People in front of a cleaning robot and at its front corners must see a band of light. The band goes on the outside of the bumper, whose face is an arc of 1507 mm radius with its foremost point 405 mm ahead of the robot's middle, then corners of 80 mm radius, then nearly straight flanks from about 318 mm ahead of the middle; the face is upright up to 220 mm above the floor and curves inward above that. Light comes through three slots, 124 mm long and 10 mm high, centred 204 mm above the floor at 0 and 140 mm to either side; the bumper brushes along walls with up to 110 N, and 300 bands a year are wanted.

Opal acrylic scatters the light of three separate slots, and it bends well when hot. How evenly the band glows, above all at the corners beyond the slots, is to be tested. I cut the blank from 3 mm sheet by laser and bend it over a form with the bumper's outline, so there is no mould to pay for.

The band is 28 mm high and centred on the slots. That leaves 9 mm above and below each slot for glue, and its top edge, at 218 mm, stays on the upright part of the face. Any higher, and it would stand off where the bumper curves away.

It runs round both corners and ends on the flanks, 296 mm ahead of the middle. There the bumper is straight again, so the ends lie flat and don't spring off. Their corners are rounded with 12 mm, so that they don't catch on what the robot brushes past. Against the bumper I allow 0.1 mm for the glue.

The model, in build123d:

```python
"""Light strip. The opal band round the bumper."""

import math
from build123d import *

BASE_FRONT, BASE_REAR, BASE_HALF = -405, 402, 298
BASE_NOSE = (284, -378, 80)
BASE_TAIL = (390, 60)
BUMPER_REAR = -215
LIGHT_Z, LIGHT_H, LIGHT_T, LIGHT_END = 204, 28, 3, -296
SIDES = (1, -1)
CUT, KEEP = Mode.SUBTRACT, Mode.INTERSECT


def outline(points, plane=Plane.XY):
    """A closed sketch through (u, v) or (u, v, corner radius)."""
    corners, ends = [Vector(*p[:2]) for p in points], []
    for k, p in enumerate(corners):
        a, b = (corners[k - 1] - p).normalized(), (corners[(k + 1) % len(corners)] - p).normalized()
        r, half = points[k][2] if len(points[k]) > 2 else 0, math.radians(a.get_angle(b)) / 2
        ends.append([p + a * (r / math.tan(half)), p + (a + b).normalized() * (r / math.sin(half) - r), p + b * (r / math.tan(half))] if r else [p])
    with BuildSketch(plane) as shape:
        with BuildLine():
            for before, here in zip(ends[-1:] + ends, ends):
                if (before[-1] - here[0]).length > 1e-6:
                    Line(before[-1], here[0])
                if len(here) > 1:
                    ThreePointArc(*here)
        make_face()
    return shape.sketch


def level(z):
    return Plane.XY.offset(z)


def base_plan(inset, z, nose_x=BASE_NOSE[0], hip=BUMPER_REAR):
    (_, nose_y, nose_r), (tail_y, tail_r) = BASE_NOSE, BASE_TAIL
    with BuildSketch(level(z)) as plan:
        with BuildLine():
            ThreePointArc((-nose_x, nose_y), (0, BASE_FRONT), (nose_x, nose_y))
            ThreePointArc((-BASE_HALF, tail_y), (0, BASE_REAR), (BASE_HALF, tail_y))
            for side in SIDES:
                Polyline((side * nose_x, nose_y), (side * BASE_HALF, hip), (side * BASE_HALF, tail_y))
        make_face()
        for y, r in ((nose_y, nose_r), (tail_y, tail_r), (hip, 300)):
            fillet([v for v in plan.vertices() if abs(v.Y - y) < 0.01], r)
        if inset:
            offset(amount=-inset)
    return plan.sketch


with BuildPart() as strip:
    extrude(base_plan(-0.1 - LIGHT_T, LIGHT_Z - LIGHT_H / 2), amount=LIGHT_H)
    extrude(base_plan(-0.1, 0), amount=300, mode=CUT)
    extrude(outline([(-420, LIGHT_Z - LIGHT_H / 2), (LIGHT_END, LIGHT_Z - LIGHT_H / 2, 12), (LIGHT_END, LIGHT_Z + LIGHT_H / 2, 12), (-420, LIGHT_Z + LIGHT_H / 2)], Plane.YZ), amount=320, both=True, mode=KEEP)

result = strip.part
```
